- The upright at the free edge of a framed cupboard door, 1,250 × 468 × 20 mm, in dark red cherry.
- Datum: the door's free edge and its back face.
- Rails of the same section meet it at the top and bottom corners.
- A solid raised panel has a tongue 5.6 mm thick, whose back is 5 mm in front of the door's back. Its edge is 48 mm from the free edge and moves up to 2 mm over the year. It must stay free.
- A bought brass pull fits at mid-height: spigot 7 mm in diameter and 10 mm long, with an M4 screw from behind.
- Pull load: 60 N, while catches hold the door at its top and bottom.
- The left door is the right one turned half round, and the same stile must fit both.
- Two an armoire, 800 a year.

At worst the catches hold the door's ends while the pull draws on the middle: 60 × 1,250/4 = 18.8 Nm. On a cherry stile 55 × 20 mm, weakened by the pull's hole, that is about 6 MPa, which is low for cherry.

The groove is 6 mm wide and 10 mm deep. The panel's edge stops 3 mm short of its bottom, so there is room for 2 mm of swelling, and 5 mm of tongue stays covered after shrinkage. The lips are 5 mm thick at the back and 4 mm at the rounded front edge.

Both ends are mitred, which carries the edge moulding round the corners. Two 8 mm dowels a corner, 21 and 33 mm from the outer edge, stay clear of the groove. The pull's hole is at mid-length, with a seat 7.5 mm wide and 11 mm deep, so the stile works either way up.

The model, in CadQuery:

```python
"""Meeting stile."""

import cadquery as cq

LARGE_CLEAR = 4.5
DOWEL_HOLE = 8
DOWEL_DEPTH = 17
DOOR_H = 1250
DOOR_T = 20
STILE_W, STILE_OVOLO, STILE_STEP = 55, 4, 1
GROOVE_W = 6
GROOVE_D = 10
GROOVE_Z = 5
DOOR_DOWELS = (21, 33)  # from the outer edge
SEAT_D = 7.5
SEAT_DEPTH = 11
EDGE = (True, False, False)

length = DOOR_H

step = (
    cq.Workplane("XY", origin=(0, STILE_OVOLO, 0))
    .box(length, STILE_W - 2 * STILE_OVOLO, DOOR_T, centered=EDGE)
)
groove = (
    cq.Workplane("XY", origin=(0, STILE_W - GROOVE_D, GROOVE_Z))
    .box(length, GROOVE_D, GROOVE_W, centered=EDGE)
)
mitred = (
    cq.Workplane("XY")
    .polyline([
        (-length / 2, 0),
        (length / 2, 0),
        (length / 2 - STILE_W, STILE_W),
        (-length / 2 + STILE_W, STILE_W),
    ])
    .close()
    .extrude(DOOR_T)
)

member = (
    cq.Workplane("XY")
    .box(length, STILE_W, DOOR_T - STILE_STEP, centered=EDGE)
    .faces(">Z")
    .edges("|X")
    .fillet(STILE_OVOLO)
    .union(step)
    .cut(groove)
    .intersect(mitred)
)

for end in (1, -1):
    for y in DOOR_DOWELS:
        mitre = cq.Plane(
            origin=(end * (length / 2 - y), y, DOOR_T / 2),
            xDir=(0, 0, 1),
            normal=(-end, -1, 0),
        )
        member = member.cut(cq.Workplane(mitre).circle(DOWEL_HOLE / 2).extrude(DOWEL_DEPTH))

result = (
    member
    .copyWorkplane(cq.Workplane("XY", origin=(0, STILE_W / 2, DOOR_T)))
    .pushPoints([(0, 0)])
    .cboreHole(LARGE_CLEAR, SEAT_D, SEAT_DEPTH)
)
```
